When an oven's door is open, a gap shows above and below the chamber's front flange, between the painted lining of the case and the heat duct behind. A strip is to cover each gap. Depths count forward from the duct's front edge.

- The gap runs from 0 to 10 mm, where the lining begins. The lining goes on forward for 42 mm and can hold the strip.
- The door's opening is 816 mm wide. The flange is 806 mm wide and lies 1 to 9 mm forward.
- The flange's edge is 5 mm from the lining's surface, and the shut door's cover is 6 mm from it, starting 19 mm forward. Neither may touch the strip or what holds it.
- The flange reaches 220 °C, and paint beside it would discolour.
- The strip is in plain view and gets wiped with alcohol.
- 300 a year, two per oven.

Paint is ruled out beside a flange at 220 °C, so the strip is bare stainless 304, laser cut flat and passivated. It is 0.61 mm thick, which leaves about 4.4 mm to the flange's edge.

At 20 mm wide it covers the gap from 1 mm in front of the duct and laps 11 mm onto the lining. Its 806 mm length matches the flange and leaves 5 mm at each end of the opening.

Five screws at 165 mm pitch hold the thin strip flat. Their holes lie 4 mm forward of its middle, for two reasons. On the middle line they would break out of the lining's edge. Moved forward, their 8 mm heads also stand 2 mm ahead of the flange. The heads are 3.1 mm high and pass under the door's cover with about 2 mm to spare. Holes of 5.2 mm for 4.2 mm screws let the strip grow with heat.

The part in OpenSCAD (millimetres):

```openscad
// Reveal trim. Covers the gap between the painted lining and the duct, beside the hot flange.
// The origin is the strip's middle, 11 mm forward of the duct's front edge; +y is forward, and z = 0 lies on the lining.

$fn = 96;

GA24 = 0.61;
PANEL_HOLE = 5.2;

TRIM_W = 20;
FLANGE_W = 806;
CORNER_R = 2;

eps = 0.01;

function grid(xs, ys) = [for (x = xs, y = ys) [x, y]];

function row(pitch, count, middle = 0) =
    [for (k = [0 : count - 1]) middle + pitch * (k - (count - 1) / 2)];

TRIM_SCREWS = grid(row(165, 5), [4]);

module rounded_rectangle(w, h, r) {
    offset(r = r)
        square([w - 2 * r, h - 2 * r], center = true);
}

module trim() {
    difference() {
        linear_extrude(height = GA24)
            rounded_rectangle(FLANGE_W, TRIM_W, CORNER_R);
        for (p = TRIM_SCREWS)
            translate([p[0], p[1], -eps])
                cylinder(d = PANEL_HOLE, h = GA24 + 2 * eps);
    }
}

trim();
```
